This removable cover shuts in the plumbing under a washbasin in a psychiatric ward. Staff take it off downward for service. Positions in mm: x from the side wall, y out from the back wall, z above the floor.

- Above it: a front plate with its underside at z 719, from y 283 to 322; on the right a rail with its underside at z 722.
- Frame: floor flange with its underside at z 490.5; right panel with its outer face at x 731.5.
- Threaded points for 1/4 in screws: x 30, 353, 676 at y 311 in the front plate; x 74, 662 at y 19 in the floor flange; y 41, z 695 in the right panel.
- Inside: the drain pipe reaches y 232 at z 596.
- Knees: at z 685 and below, stay within y 300.
- No gap over 2 mm, and no corner that holds a cord.
- Load: kicks and prying, none from the basin.
- Daily disinfectant; 1,000 a year.

The cover needs depth at the drain and little at the foot, so its front leans 20°: y 218 at the bottom, 289 at z 685 and 302 at the top. At z 596 its outer face is at y 257, clear of the drain pipe.

It is 1.5 mm stainless 304, since it carries only itself and what people do to it. Floor, front and top flange come from two bends. The right front corner is rolled to a 22 mm radius, which leaves no sharp edge and can still be cut flat. The end panel stands 0.5 mm above the floor sheet; that seam and the corner reliefs are welded shut and polished.

The top flange lies against the front plate, and the end panel stops 0.5 mm below the rail. Six 8 mm holes give the 1/4 in screws 0.8 mm of play all round, enough to line up a large folded part.

The part in FreeCAD (millimetres):

```python
"""Shroud. It reaches both walls, the front plate and the side rail, so that no hook goes in.
x runs from the side wall and -y out from the back wall; z is the height above the floor."""

import FreeCAD as App
import Part
from FreeCAD import Vector
from math import cos, radians, tan

DEPTH = 508
PLATE_T, SKIN_T = 3, 1.5
SHROUD_Z = 489
RAIL_Z = 719
SHROUD_X, SHROUD_FOOT_Y, SHROUD_LEAN, SHROUD_R, SHROUD_GAP = 733, -218, 20, 22, 0.5
RAIL_BACK_Y = -283
RAIL_FRONT_Y = -322
RAIL_SCREWS = [(x, -311) for x in (30, 353, 676)]
FLOOR_SCREWS = [(x, -19) for x in (74, 662)]
SIDE_SCREW = (-41, 695)  # y, z
UNC_HOLE = 8


def shroud_front(z):
    """The y of the shroud's outer face at height z."""
    return SHROUD_FOOT_Y - (z - SHROUD_Z) * tan(radians(SHROUD_LEAN))


def edge_at(shape, point):
    """The edge whose middle is nearest to the point."""
    return min(shape.Edges, key=lambda edge: edge.CenterOfMass.distanceToPoint(point))


def bends(sheet, *points):
    """Selects the edges along x of the front sheet that pass through the given (y, z) points."""
    return [edge_at(sheet, Vector(corner_x / 2, y, z)) for y, z in points]


def profile_along_x(x, length, points):
    """Extrudes the closed outline of (y, z) points from x."""
    outline = [Vector(x, y, z) for y, z in points]
    return Part.Face(Part.makePolygon(outline + outline[:1])).extrude(Vector(length, 0, 0))


def rounded_box(length, width, height):
    """A box with its upright edge at the far x and near y rounded."""
    box = Part.makeBox(length, width, height)
    return box.makeFillet(SHROUD_R, [edge_at(box, Vector(length, 0, height / 2))])


t, lean, corner_x = SKIN_T, radians(SHROUD_LEAN), SHROUD_X - SHROUD_R
skin_y, seam = t / cos(lean), SHROUD_Z + t + SHROUD_GAP
top, step_y = RAIL_Z - SHROUD_GAP, RAIL_BACK_Y + 1

outside = (
    rounded_box(SHROUD_X, 350, 400)
    .translated(Vector(0, 0, -120))
    .rotated(Vector(0, 0, 0), Vector(1, 0, 0), SHROUD_LEAN)
    .translated(Vector(0, SHROUD_FOOT_Y, SHROUD_Z))
)
outside = outside.common(profile_along_x(corner_x, 2 * SHROUD_R, [
    (0, seam), (0, top + PLATE_T), (step_y, top + PLATE_T), (step_y, top), (-DEPTH, top), (-DEPTH, seam),
]))

# floor, leaning front and flange, bent from one sheet
foot_out = (SHROUD_FOOT_Y, SHROUD_Z)
foot_in = (shroud_front(SHROUD_Z + t) + skin_y, SHROUD_Z + t)
flange_in = (shroud_front(RAIL_Z - t), RAIL_Z - t)
flange_out = (shroud_front(RAIL_Z) + skin_y, RAIL_Z)
shroud = profile_along_x(0, corner_x, [
    (0, SHROUD_Z), foot_out, flange_in, (RAIL_FRONT_Y + 1, RAIL_Z - t),
    (RAIL_FRONT_Y + 1, RAIL_Z), flange_out, foot_in, (0, SHROUD_Z + t),
])
shroud = shroud.makeFillet(2 * t, bends(shroud, foot_out, flange_out))
shroud = shroud.makeFillet(t, bends(shroud, foot_in, flange_in))

# rounded corner and end panel
corner_face = next(face for face in outside.Faces if isinstance(face.Surface, Part.Cylinder))
end_face = max(outside.Faces, key=lambda face: face.CenterOfMass.x)
shroud = shroud.fuse(corner_face.makeOffsetShape(-t, 1e-5, fill=True))
shroud = shroud.fuse(end_face.extrude(Vector(-t, 0, 0)))

# the flange's bend relief, welded shut
shroud = shroud.cut(
    Part.makeBox(t, 6 * t, 6 * t, Vector(0, -3 * t, -3 * t))
    .rotated(Vector(0, 0, 0), Vector(1, 0, 0), SHROUD_LEAN)
    .translated(Vector(corner_x, shroud_front(RAIL_Z), RAIL_Z))
)

floor_y = SHROUD_FOOT_Y + 2.5
floor = rounded_box(SHROUD_R + 2, -floor_y, t).translated(Vector(corner_x - 2, floor_y, SHROUD_Z))
# a relief for the rolled corner, which is welded shut
floor = floor.cut(Part.makeBox(SHROUD_R, 8, t, Vector(corner_x, SHROUD_FOOT_Y, SHROUD_Z)))
shroud = shroud.fuse(floor)

holes = [Part.makeCylinder(UNC_HOLE / 2, t, Vector(x, y, RAIL_Z - t)) for x, y in RAIL_SCREWS]
holes += [Part.makeCylinder(UNC_HOLE / 2, t, Vector(x, y, SHROUD_Z)) for x, y in FLOOR_SCREWS]
holes.append(Part.makeCylinder(UNC_HOLE / 2, t, Vector(SHROUD_X - t, *SIDE_SCREW), Vector(1, 0, 0)))
shroud = shroud.cut(holes)

result = shroud.removeSplitter()
Part.show(result)
```
